A toothed pulley takes a motor's torque to a belt. Positions are from the shaft's shoulder, against which it is clamped.

- Shaft end 55.02 mm across, 110 long; key 16 mm wide, from 12 to 102 mm, standing 4 mm above the shaft
- Belt of 8 mm pitch with round teeth, up to 85 mm wide, centred at 57 mm; 32 teeth
- A bolted end cap presses on the outer face. Its plug, 54.9 mm across, enters the bore by 1.5 mm and must not touch the shaft
- The cap guides the belt on that side
- 224 N m peak, 5,000 N belt pull, 2,000 rpm
- Fitted and removed by hand, without hammering
- 2,000 a year

Thirty-two teeth at 8 mm put the belt's pitch line at 81.5 mm, and the tips 0.66 mm inside it, at 80.16. I turn the blank from C45 tube, broach it, hob the teeth with a standard module 2.5 hob and turn the tips down. The hob makes two passes, with the blank turned by 1.6° between them, because one pass leaves the grooves 1.1 mm too narrow. The flanks come out involute, so belt wear has to be tested.

The toothed face runs from 12 to 112 mm and covers the widest belt with 2.5 mm to spare on the hub's side and 12.5 mm on the cap's. Behind it is a 70 mm hub. Its radius, 35, lies under the groove floor at 35.5, so the hob runs out clear. The total of 112 mm stands 2 mm past the shaft, which leaves the cap's plug 0.5 mm free.

A 55.06 mm bore slides on by hand. At peak the key pushes with 224 / 0.0275 = 8.1 kN on 74 × 3.5 mm, or 31 MPa. The wall outside the keyway's corners is thin: about 2.8 mm to the nearest groove, and 2.2 mm in the hub, which the key doesn't reach.

The belt can't carry the peak at this size. On a pitch radius of 40.7 mm, 224 N m needs 5.5 kN between the belt's two runs, but with 5,000 N of pull one run is slack at 204 N m, and the belt can jump teeth. No shape of pulley cures this within the brief, which fixes the 32 teeth, the peak and the pull. The lead engineer has to choose before the pulley is made: 44 teeth, which bring the 5.5 kN down to 4.0, with the cap and the belt's other pulley to match; or a limit of 160 N m on the drive's torque. Either keeps about 0.5 kN in the slack run. The model below has the brief's 32 teeth.

CAD program (build123d, mm):

```python
"""Pulley."""

import math
from build123d import *

KEY = (16, 10, 90)
KEYWAY = 4.3
KEY_PLAY = 0.04  # the keyway is this much wider than the key
TEETH, PULLEY_OD, PULLEY_FACE = 32, 80.16, 100
PULLEY_BORE, PULLEY_HUB_D, PULLEY_HUB_L = 55.06, 70, 12
PULLEY_L = PULLEY_HUB_L + PULLEY_FACE
MODULE, HOB_SHIFT, HOB_BACKLASH, HOB_ANGLE = 2.5, -0.55, 1.1, 20
GROOVE_FLOOR, GROOVE_FILLET = 3.7, 1.3


def polar(r, angle):
    return r * math.cos(math.radians(angle)), r * math.sin(math.radians(angle))


def half_section(points):
    """The closed outline of (radius, z) points, ready to revolve about z."""
    with BuildSketch() as section:
        Polygon(*points, align=None)
    return Plane.XZ * section.sketch


def pulley_groove():
    pitch_r, angle = MODULE * TEETH / 2, math.radians(HOB_ANGLE)
    base_r, root_r = pitch_r * math.cos(angle), pitch_r + MODULE * (HOB_SHIFT - 1.25)
    involute = lambda a: math.tan(a) - a
    gap = (math.pi * MODULE / 2 - 2 * HOB_SHIFT * MODULE * math.tan(angle) + HOB_BACKLASH) / 2 / pitch_r
    flank = [polar(r, math.degrees(gap - involute(angle) + involute(math.acos(base_r / r)))) for r in (base_r, base_r + 1.2, pitch_r + 0.5)]
    floor = (root_r, GROOVE_FLOOR / 2)
    low = lambda p: (p[0], -p[1])
    with BuildSketch() as groove:
        with BuildLine():
            for side in (lambda p: p, low):
                Line(side(floor), side(flank[0]))
                ThreePointArc(*map(side, flank))
            Line(floor, low(floor))
            Line(flank[-1], low(flank[-1]))
        make_face()
        fillet(groove.vertices().group_by(Axis.X)[0], GROOVE_FILLET)
    return groove.sketch


PULLEY_PROFILE = [(PULLEY_BORE / 2, 0.5), (PULLEY_BORE / 2 + 0.5, 0), (PULLEY_HUB_D / 2 - 1, 0), (PULLEY_HUB_D / 2, 1), (PULLEY_HUB_D / 2, PULLEY_HUB_L), (PULLEY_OD / 2, PULLEY_HUB_L),
                  (PULLEY_OD / 2, PULLEY_L), (PULLEY_BORE / 2 + 0.5, PULLEY_L), (PULLEY_BORE / 2, PULLEY_L - 0.5)]

with BuildPart() as pulley:
    revolve(half_section(PULLEY_PROFILE), axis=Axis.Z)
    with BuildSketch():
        with PolarLocations(0, TEETH, 180 / TEETH):
            add(pulley_groove())
        Rectangle(round(PULLEY_BORE) / 2 + KEYWAY, KEY[0] + KEY_PLAY, align=(Align.MIN, Align.CENTER))
    extrude(amount=PULLEY_L, mode=Mode.SUBTRACT)

result = pulley.part
```
